Design the piece that ties each leg of a robot's push handle to its frame. The leg ends in a round foot of 22 mm, which runs 49 mm down from a shoulder. Measure everything from that shoulder, down the leg. The foot has M6 threads at 10 and 39 mm, facing 74 degrees round from the direction of the frame, toward the rear and below, where a key can reach. The frame is a 3 mm steel wall parallel to the leg, its face 36 mm from the leg's axis, with M6 clearance holes at the same 10 and 39 mm. The leg slopes at 42 degrees. Someone leaning on the handle puts 150 N straight down on each leg, 311 mm above the shoulder. We build 4,000 of these a year.

Every feature except the holes runs parallel to the leg, so I draw one aluminium section, have it extruded, and saw it into 49 mm lengths. A jig then places the holes.

The section has a flat back for the frame and a 22 mm cradle for the foot. The cradle wraps about 170 degrees, less than half, so it doesn't trap the foot. Below and behind the foot it becomes a lip 9 mm thick with a flat outside, and two M6 screws through the lip draw the foot down into the cradle.

Of the 150 N, 111 N acts square to the leg: 111 N x 0.311 m = 34.5 N m. The foot tips about the cradle's upper end, and the lower screw, 39 mm away, holds most of it, about 0.9 kN. That is light work for an M6.

The back has two M6 threads 15 mm deep. Their drillings stop at 18 mm, which leaves 7 mm of metal before the cradle.

The part in CadQuery (millimetres):

```python
"""Handle saddle, between a leg's foot and the frame. z runs up the leg's axis, with the shoulder at z = -25; x points at the frame."""

import math
import cadquery as cq

CLEAR = {3: 3.4, 4: 4.5, 5: 5.5, 6: 6.6, 8: 9}
HANDLE_X = 199
SHEET = 3
TOWER_X = 160

FOOT_D = 22
SADDLE_X = 193
STUB_HOLES = (-64, -35)
SADDLE_V, LIP_ANGLE, LIP_R, LIP_HALF = (STUB_HOLES[0] - 10, STUB_HOLES[1] + 10), 74, 20, 7


def lip(u, w):
    """A point of the lip: u out from the leg's axis, w along the lip."""
    c, s = math.cos(math.radians(LIP_ANGLE)), math.sin(math.radians(LIP_ANGLE))
    return u * c + w * s, w * c - u * s


SADDLE_BACK, SADDLE_TAP = HANDLE_X - TOWER_X - SHEET, (15, 18)
# corners (x, y, radius)
SADDLE_SECTION = [
    (SADDLE_BACK, -16, 1),
    (SADDLE_BACK, 13, 1),
    (HANDLE_X - SADDLE_X, 13, 1),
    (HANDLE_X - SADDLE_X, 0, 0),
    (*lip(0, -LIP_HALF), 0),
    (*lip(LIP_R, -LIP_HALF), 1),
    (*lip(LIP_R, 22), 4),
]

height = SADDLE_V[1] - SADDLE_V[0]
base = cq.Workplane("XY", origin=(0, 0, SADDLE_V[0]))
saddle = base.polyline([(x, y) for x, y, _ in SADDLE_SECTION]).close().extrude(height)
for x, y, r in SADDLE_SECTION:
    if r:
        saddle = saddle.edges(cq.selectors.NearestToPointSelector((x, y, sum(SADDLE_V) / 2))).fillet(r)

# seat for the leg's foot
saddle = saddle.cut(base.circle(FOOT_D / 2).extrude(height))

# holes for screws through the lip
lip_face = cq.Workplane(cq.Plane(origin=(*lip(LIP_R, 0), 0), xDir=(0, 0, 1), normal=(*lip(1, 0), 0)))
saddle = saddle.copyWorkplane(lip_face).pushPoints([(v, 0) for v in STUB_HOLES]).hole(CLEAR[6], 10)

# blind tapped M6 holes with their pilots
thread, pilot = SADDLE_TAP
saddle = (
    saddle.copyWorkplane(cq.Workplane("YZ", origin=(SADDLE_BACK, 0, 0)))
    .pushPoints([(0, v) for v in STUB_HOLES])
    .cboreHole(6 - 1, 6, thread, pilot)
)

result = saddle
```
